A rubber foot is pushed over the tip of a rover's leg, and a cross screw keeps it there. This part lies under the screw's head. Zero is the leg's side face, outward positive.

- Leg: plastic, with a 5.1 mm hole. A 5 mm threaded sleeve from the other side fills it and ends 0.1 mm short of zero.
- Foot: the rubber is 5 mm thick here, with an 8.2 mm hole, in a pocket 14.4 mm across.
- Squeeze the rubber by about a tenth, however hard the screw is tightened.
- Screw: M3, countersunk.
- Nothing may stand out beyond 8 mm, where the foot's side scrapes over rock.
- Mud, water and grit all the time.
- 100 a year, removed and refitted in the field.

A plain washer would crush the rubber as far as the fitter's arm allows. So the disc has a neck that lands on the leg and fixes the squeeze.

The neck is 8 mm across and 4.5 mm long. It goes through the rubber's hole, and the head then presses 5 mm of rubber down to 4.5 mm. The screw's force passes through the neck into the leg, not into the rubber. But the leg's plastic creeps under the neck, and the screw loses some of its force. The sleeve's end stops the neck after 0.1 mm, so the rubber is squeezed by 0.6 mm at most, or 12%. Against shaking loose, the screw needs a nylon locking patch, and is replaced once it turns in easily by hand.

The head is 14 mm across, which fits the pocket, and 2.5 mm thick. Its top is at 7 mm, 1 mm below the scraping limit. A 6.8 mm countersink takes the screw's head flush, and a 0.5 mm chamfer breaks the rim.

It is turned and drilled on the bar from 6061, then parted off, faced and countersunk: short work for 100 a year. Anodising all over protects it in the mud.

The part in FreeCAD (millimetres):

```python
"""Foot disc. z counts outward from the middle of the leg's thickness: the leg's side face, the brief's zero, is at z = 8."""

import FreeCAD as App
import Part
from FreeCAD import Vector

STAR_T = 16
DISC_D = 14
DISC_T = 2.5
DISC_SEAT = 12.5
DISC_NECK = 8
CLEAR = {2: 2.4, 2.5: 2.9, 3: 3.4, 4: 4.5, 5: 5.5}


def turned(profile):
    """Revolves a closed profile of (radius, z) points about the z axis."""
    points = [Vector(r, 0, z) for r, z in profile]
    half_section = Part.Face(Part.makePolygon(points + points[:1]))
    return half_section.revolve(Vector(0, 0, 0), Vector(0, 0, 1), 360)


DISC_TOP = DISC_SEAT + DISC_T
DISC_OUTSIDE = [
    (DISC_NECK / 2 - 0.3, STAR_T / 2),
    (DISC_NECK / 2, STAR_T / 2 + 0.3),
    (DISC_NECK / 2, DISC_SEAT),
    (DISC_D / 2, DISC_SEAT),
    (DISC_D / 2, DISC_TOP - 0.5),
    (DISC_D / 2 - 0.5, DISC_TOP),
]

# Clearance hole with a 90 degree countersink at the top
BORE_D = CLEAR[3]
SINK_D = 6.8
FOOT_DISC = [
    (BORE_D / 2, STAR_T / 2),
    *DISC_OUTSIDE,
    (SINK_D / 2, DISC_TOP),
    (BORE_D / 2, DISC_TOP - (SINK_D - BORE_D) / 2),
]

result = turned(FOOT_DISC)
Part.show(result)
```
